Four posts hold a robot's tank deck above its basin deck. The facing sides of the two decks are 161 mm apart, and the post axes stand at (±134, ±120) from the robot's centre. Each deck is 6 mm thick and has a 6.6 mm hole on every axis; the upper holes are countersunk for a flush screw.

What rests on the tank deck comes to about 30 kg with a full tank. Someone may also push the head sideways with 90 N, 790 mm above the lower deck. Between the posts a basin lid 238 mm wide has to slide out to the rear. Splashes of dilute peroxide are possible. Make 800 a year, cheaply.

Length is the only size that must be accurate, so I use 20 × 20 mm slotted aluminium profile, sawn to 161 mm. Its 5 mm core is tapped M6 for 16 mm at both ends. No bracket or weld is needed, and it is stock material.

The load is small. Weight gives 30 × 9.81 / 4 = 74 N a post. The push adds 90 × 790 / 268 / 2 = 133 N on the far side. About 207 N on roughly 190 mm² is 1 MPa. The push also bends each post with 90 / 4 × 80 = 1.8 N m, which adds 2 to 3 MPa.

The width is chosen for a broad, square seat under the decks, which keeps the frame from leaning. It still leaves 248 mm between the posts for the 238 mm lid. A thread 16 mm deep takes an M6 × 20 through the upper deck, which enters 14 mm. Aluminium doesn't mind the odd splash.

The model, in build123d:

```python
"""Upper post."""

import math
from build123d import *

END_THREAD = 16
POST = 20
HIGH_POST_L = 161
POST_CORE = 5
POST_SLOT = [(3, 10), (3, 8.2), (5.5, 8.2), (5.5, 6.8), (3.2, 4.5)]  # half of one 6 mm slot


def rod(d, z0, z1, at=((0, 0),), on=Plane.XY, mode=Mode.ADD, taper=0):
    """Round bosses from z0 to z1."""
    with BuildSketch(on.offset(z0)) as sketch:
        with Locations(*at):
            Circle(d / 2)
    extrude(sketch.sketch, abs(z1 - z0), dir=on.z_dir * math.copysign(1, z1 - z0), taper=taper, mode=mode)


def bore(d, z0, z1, at=((0, 0),), on=Plane.XY, taper=0):
    rod(d, z0, z1, at, on, Mode.SUBTRACT, taper)


def outline(points, on=Plane.XY):
    with BuildSketch(on) as sketch:
        with BuildLine():
            Polyline(*points, close=True)
        make_face()
    return sketch.sketch


def post_section():
    """The outline of a 20 x 20 slotted profile."""
    side = [(POST / 2 - 0.8, POST / 2)] + POST_SLOT
    side += [(-x, y) for x, y in side[::-1]]
    return [(c * x - s * y, s * x + c * y) for c, s in ((1, 0), (0, 1), (-1, 0), (0, -1)) for x, y in side]


length = HIGH_POST_L

with BuildPart() as part:
    extrude(outline(post_section()), length, dir=(0, 0, 1))
    bore(POST_CORE, 0, length)
    bore(6, 0, END_THREAD)
    bore(6, length - END_THREAD, length)

result = part.part
```
